We need the end shield that bolts a servo motor to its machine and holds the front bearing. Distances run rearward from the mounting face; angles run anticlockwise from the horizontal, seen from behind, with x to the right and y up from the axis.

The machine has a 130 square pad, a 110 H7 register with 15 free depth, and M10 bolts with 20 mm washers on a 145 circle at 45°. The bearing, 52 × 15, starts at 3. A plate behind it clamps its outer ring, drawn by two M5 screws from the front at radius 33, 0° and 180°. Bonded seals, 10 across and 1 thick, lie under their heads and keep splash out of the holes. The shaft is 24.9 thick; a circlip 33 across turns just ahead of the bearing. Leave a place for a 25 × 40 × 7 lip seal.

The motor's frame starts at 12, with a 117 H7 bore, four M6 threads at radius 66 and 30°, and a 3 mm pin, 3 proud, at (-17, 60). Coil ends 104 across reach forward to 18. The joint must keep out splash. Bearing loads: 625 N radial, 278 N forwards. 3,000 yearly.

A380, die-cast: 3,000 a year pay for the die, and the shape is mostly thin web with local bosses. Both sides are then turned.

The pilot is 109.98 across and 6 high. Inside it a 4.5 mm web carries the bearing hub. The seat is 14.85 deep, so the 15 mm ring stands 0.15 proud and the plate clamps the ring, not the hub. The shoulder's 44 mm bore bears on the outer ring alone and gives the circlip room. A boss 11.5 high holds the 40 × 8 seal recess.

The 12 mm flange is cored from behind to a 4.5 mm floor, but keeps its full thickness under the M10 washers. The M6 heads sink into 6.5 mm counterbores, below the mounting face.

The 116.95 spigot centres the frame. Its groove leaves 1.15 mm for a 1.5 mm O-ring. The pin only sets the angle, so its hole is cored at 3.9. A 109 bore in the spigot clears the coil ends.

The part in build123d (millimetres):

```python
"""Front shield."""

import functools
import math
from build123d import *

STOCK = 0.6  # on cast faces that are machined
LEAD = 0.5  # lead-in chamfers
SLIP = 0.05  # a shield's spigot is this much under its bore, H7/f6
CLEARANCE = {3: 3.4, 4: 4.5, 5: 5.5, 6: 6.6}
FLANGE = 130
FLANGE_T = 12
FLANGE_CORNER = 20
BOLT_CIRCLE = 145
BOLT_HOLE = 12  # for M10 bolts
PILOT_D = 109.98  # 110 h7
PILOT_H = 6
PILOT_BORE = 102
DISH_H = 4
FRONT_WEB = 4.5
BOSS_D = 47
BOSS_H = 11.5
SEAL_D = 40  # takes a 25 x 40 x 7 lip seal to DIN 3760
SEAL_DEPTH = 8
SHAFT_HOLE = 26
POCKET_W = 16
POCKET_FROM = 35
POCKET_DEPTH = 5.5
POCKET_ANGLE = 30
DIMPLE_D = 4.5
DIMPLE_R = 42.5
DIMPLE_DEPTH = 1.3
SHIELD_SCREW_R = 66
SHIELD_SCREW_ANGLE = 30
COUNTERBORE_D = 12
COUNTERBORE_DEPTH = 6.5
RETAINER_SCREW_R = 33
FRONT_HUB_D = 62
FLANGE_RIM, FLANGE_FLOOR = 2.6, 4.5  # the flange is cored out from behind
BOLT_SEAT_D, SCREW_BOSS_D = 21, 15  # the seat takes an ISO 7089 washer for M10
CORNER_CORE, CORNER_CORE_D = (60.4, 42.8), 4.5  # lightens the metal between seat and boss
SHOULDER_BORE = 44  # bears on the outer ring alone
REGISTER_D = 117
SPIGOT_LEN = 7
SPIGOT_BORE = 109
O_GROOVE_D = 114.7
O_GROOVE_W = 2
O_GROOVE_FROM = 2
CLOCK_PIN = (-17, 60)
CLOCK_PIN_PROUD = 3
CLOCK_HOLE = 3.9  # cored, with room for the casting's scatter
FRONT_BEARING = (25, 52, 15, 33.6, 7.9, 1.3, 9)  # 6205
FRONT_BEARING_AT = 3
RETAINER_AT = FRONT_BEARING_AT + FRONT_BEARING[2]
RETAINER_PINCH = 0.15  # the outer ring stands proud of its hub even at its least width
RETAINER_BOSS_D = 12.5
PIN_BOSS_D = 7
UP = (Align.CENTER, Align.CENTER, Align.MIN)


def polar(radius, angle):
    return radius * math.cos(math.radians(angle)), radius * math.sin(math.radians(angle))


def ring_of(count, radius, angle=0):
    return [polar(radius, angle + k * 360 / count) for k in range(count)]


def pinwheel(x, y):
    return [(x, y), (-y, x), (-x, -y), (y, -x)]


def lean(depth, angle):
    """How far a drafted face moves over a depth."""
    return depth * math.tan(math.radians(angle))


BOLT_HOLES = ring_of(4, BOLT_CIRCLE / 2, 45)
SHIELD_SCREWS = ring_of(4, SHIELD_SCREW_R, SHIELD_SCREW_ANGLE)
RETAINER_SCREWS = ring_of(2, RETAINER_SCREW_R)
SPIGOT_D = REGISTER_D - SLIP


def profile(points, rounds=()):
    """A half section (radius, z) to revolve about z; rounds: (point's index, radius)."""
    with BuildSketch(Plane.XZ) as section:
        with BuildLine():
            Polyline(points, close=True)
        make_face()
        for index, radius in rounds:
            fillet(section.vertices().sort_by_distance((*points[index], 0))[0], radius)
    return section.sketch


def sector(inner, outer, half_angle):
    """A piece of a ring about +x."""
    with BuildSketch() as arc:
        Circle(outer)
        Circle(inner, mode=Mode.SUBTRACT)
        Polygon((0, 0), polar(2 * outer, -half_angle), polar(2 * outer, half_angle), align=None, mode=Mode.INTERSECT)
    return arc.sketch


def creases(body):
    """The edges of a body that run along z between faces that meet at an angle."""
    def normals(edge):
        return [face.normal_at(edge @ 0.5) for face in body.faces() if edge in face.edges()]
    return [e for e in body.edges() if e.bounding_box().size.Z > 1 and len(two := normals(e)) == 2 and two[0].dot(two[1]) < 0.99]


def drafted(plan, start, end, angle):
    """A body that narrows from its plan at z = start to z = end."""
    with BuildPart() as body:
        extrude(Pos(0, 0, start) * plan, amount=end - start, taper=angle)
    return body.part


def core_pin(d, start, end, angle=2):
    """A tapered pin of the die, d across at z = start."""
    with BuildPart() as pin:
        revolve(profile([(0, start), (d / 2, start), (d / 2 - lean(abs(end - start), angle), end), (0, end)]), Axis.Z)
    return pin.part


def spigot_outline(face, way):
    """A shield's spigot from its root to its lead-in, with the O-ring's groove."""
    r, root = SPIGOT_D / 2, O_GROOVE_D / 2
    steps = [(r, 0), (r, O_GROOVE_FROM), (root, O_GROOVE_FROM), (root, O_GROOVE_FROM + O_GROOVE_W), (r, O_GROOVE_FROM + O_GROOVE_W), (r, SPIGOT_LEN - LEAD), (r - 2 * LEAD, SPIGOT_LEN + LEAD)]
    return [(radius, face + way * z) for radius, z in steps]


def flange_coring():
    top, taper = FLANGE_T + STOCK, 3
    grow = 2 * lean(top - FLANGE_FLOOR, taper)
    with BuildSketch() as field:
        RectangleRounded(FLANGE - 2 * FLANGE_RIM, FLANGE - 2 * FLANGE_RIM, FLANGE_CORNER - FLANGE_RIM)
    with BuildSketch() as seat:
        SlotCenterToCenter(BOLT_SEAT_D, BOLT_SEAT_D + grow)
    with BuildSketch() as boss:  # runs on into the bolt's seat
        with Locations((0, SCREW_BOSS_D / 2)):
            SlotCenterToCenter(SCREW_BOSS_D, SCREW_BOSS_D + grow, rotation=90)
    with BuildSketch() as rib:
        Rectangle(PIN_BOSS_D + grow, 2 * PIN_BOSS_D)
    with BuildPart() as coring:
        add(drafted(field.sketch, top, FLANGE_FLOOR, taper))
        add(core_pin(SPIGOT_D + 2 * STOCK + 0.4 + grow, FLANGE_FLOOR, top, taper), mode=Mode.SUBTRACT)
        with PolarLocations((BOLT_CIRCLE + BOLT_SEAT_D) / 2, 4, 45):
            add(drafted(seat.sketch, FLANGE_FLOOR, top, taper), mode=Mode.SUBTRACT)
        with PolarLocations(0, 4), Locations(SHIELD_SCREWS[0]):
            add(drafted(boss.sketch, FLANGE_FLOOR, top, taper), mode=Mode.SUBTRACT)
        with Locations(CLOCK_PIN):
            add(drafted(rib.sketch, FLANGE_FLOOR, top, taper), mode=Mode.SUBTRACT)
        fillet(creases(coring), 0.9)
        fillet(coring.edges().group_by(Axis.Z)[0], 0.6)
        with Locations(*pinwheel(*CORNER_CORE)):
            add(core_pin(CORNER_CORE_D, top, FLANGE_FLOOR, taper))
    return coring.part


@functools.cache
def front_shield_casting():
    floor, hub_top, end = FRONT_WEB - DISH_H, RETAINER_AT + STOCK, FLANGE_T + SPIGOT_LEN
    seal_floor, seat = SEAL_DEPTH - BOSS_H - STOCK, FRONT_BEARING[1] / 2 - STOCK / 2
    hole, seal, pilot, spigot = SHAFT_HOLE / 2 - STOCK, SEAL_D / 2 - STOCK, PILOT_D / 2 + STOCK, SPIGOT_D / 2 + STOCK
    section = [
        (hole, seal_floor), (seal - 0.5, seal_floor), (seal, -BOSS_H), (BOSS_D / 2, -BOSS_H), (BOSS_D / 2 + 1, -DISH_H),  # seal boss
        (PILOT_BORE / 2 - 0.2, -DISH_H), (PILOT_BORE / 2, -PILOT_H - STOCK), (pilot - 0.2, -PILOT_H - STOCK), (pilot, -STOCK),  # dish and pilot
        (spigot, -STOCK), (spigot, FLANGE_T + STOCK), (spigot - 0.25, end), (SPIGOT_BORE / 2, end), (SPIGOT_BORE / 2 - 0.6, 5), (51, floor),
        (FRONT_HUB_D / 2 + 0.8, floor), (FRONT_HUB_D / 2, hub_top), (seat, hub_top), (seat - 0.6, FRONT_BEARING_AT + STOCK),
        (SHOULDER_BORE / 2, FRONT_BEARING_AT + STOCK), (SHOULDER_BORE / 2 - 0.3, floor), (hole + 0.3, floor),
    ]
    with BuildSketch() as flange:
        RectangleRounded(FLANGE, FLANGE, FLANGE_CORNER)
        Circle(SPIGOT_D / 2 - 1, mode=Mode.SUBTRACT)
    with BuildSketch() as pocket:
        add(sector(POCKET_FROM, PILOT_BORE / 2 - 0.4, 30))
        Rectangle(FLANGE, POCKET_W, mode=Mode.INTERSECT)
        fillet(pocket.vertices(), 1.2)
    with BuildSketch() as pad:
        add(sector(FRONT_HUB_D / 2 - 2, SPIGOT_BORE / 2 + 1, 40))
        Rectangle(FLANGE, POCKET_W + 6, mode=Mode.INTERSECT)
    with BuildPart() as casting:
        revolve(profile(section, [(1, 0.8), (3, 1), (4, 2), (13, 2), (14, 2), (15, 1.5), (18, 0.8), (20, 0.8)]), Axis.Z)
        add(drafted(flange.sketch, -STOCK, FLANGE_T + STOCK, 1.5))
        add(flange_coring(), mode=Mode.SUBTRACT)
        with PolarLocations(0, 3, POCKET_ANGLE):
            add(drafted(pad.sketch, floor - 1, floor + 3.3, 5))  # backs each pocket
            add(drafted(pocket.sketch, -DISH_H, POCKET_DEPTH - DISH_H, 4), mode=Mode.SUBTRACT)
        with Locations(*[(x, y, POCKET_DEPTH - DISH_H) for x, y in ring_of(3, DIMPLE_R, POCKET_ANGLE)]):
            Cone(DIMPLE_D / 2, 0.4, DIMPLE_DEPTH, align=UP, mode=Mode.SUBTRACT)
        with Locations(*RETAINER_SCREWS):
            add(core_pin(RETAINER_BOSS_D, floor - 1, hub_top, 1.5))
            add(core_pin(CLEARANCE[5] + 1.2, hub_top, -DISH_H, 1.5), mode=Mode.SUBTRACT)
        with Locations(*BOLT_HOLES):
            add(core_pin(BOLT_HOLE - STOCK, FLANGE_T + STOCK, -STOCK), mode=Mode.SUBTRACT)
        with Locations(*SHIELD_SCREWS):
            add(core_pin(COUNTERBORE_D - STOCK, -STOCK, COUNTERBORE_DEPTH - STOCK, 3), mode=Mode.SUBTRACT)
            add(core_pin(CLEARANCE[6] - STOCK, FLANGE_T + STOCK, COUNTERBORE_DEPTH - STOCK, 3), mode=Mode.SUBTRACT)
        with Locations(CLOCK_PIN):
            add(core_pin(CLOCK_HOLE, FLANGE_T + STOCK, FLANGE_T - CLOCK_PIN_PROUD - 0.5, 2), mode=Mode.SUBTRACT)
    return casting.part


far, seat, hub_top, seal_floor = FLANGE, FRONT_BEARING[1] / 2, RETAINER_AT - RETAINER_PINCH, SEAL_DEPTH - BOSS_H
pilot, seal = PILOT_D / 2, SEAL_D / 2
face = [(far, 0), (pilot, 0), (pilot, LEAD - PILOT_H), (pilot - LEAD, -PILOT_H), (PILOT_BORE / 2 - 1, -PILOT_H), (PILOT_BORE / 2 - 1, -BOSS_H), (far, -BOSS_H)]
back = [(far, FLANGE_T), *spigot_outline(FLANGE_T, 1), (far, FLANGE_T + SPIGOT_LEN + LEAD)]
bores = [
    (0, -BOSS_H), (seal + LEAD, -BOSS_H), (seal, LEAD - BOSS_H), (seal, seal_floor), (SHAFT_HOLE / 2, seal_floor), (SHAFT_HOLE / 2, FRONT_BEARING_AT),
    (seat, FRONT_BEARING_AT), (seat, hub_top - LEAD), (seat + LEAD, hub_top), (42, hub_top), (42, hub_top + 2), (0, hub_top + 2),
]
with BuildPart() as shield:
    add(front_shield_casting())
    for cut in (face, back, bores):
        revolve(profile(cut), Axis.Z, mode=Mode.SUBTRACT)
    with Locations(*BOLT_HOLES):
        Hole(BOLT_HOLE / 2)
    with Locations(*SHIELD_SCREWS):
        Hole(CLEARANCE[6] / 2)
        Cylinder(COUNTERBORE_D / 2, COUNTERBORE_DEPTH, align=UP, mode=Mode.SUBTRACT)

result = shield.part
```
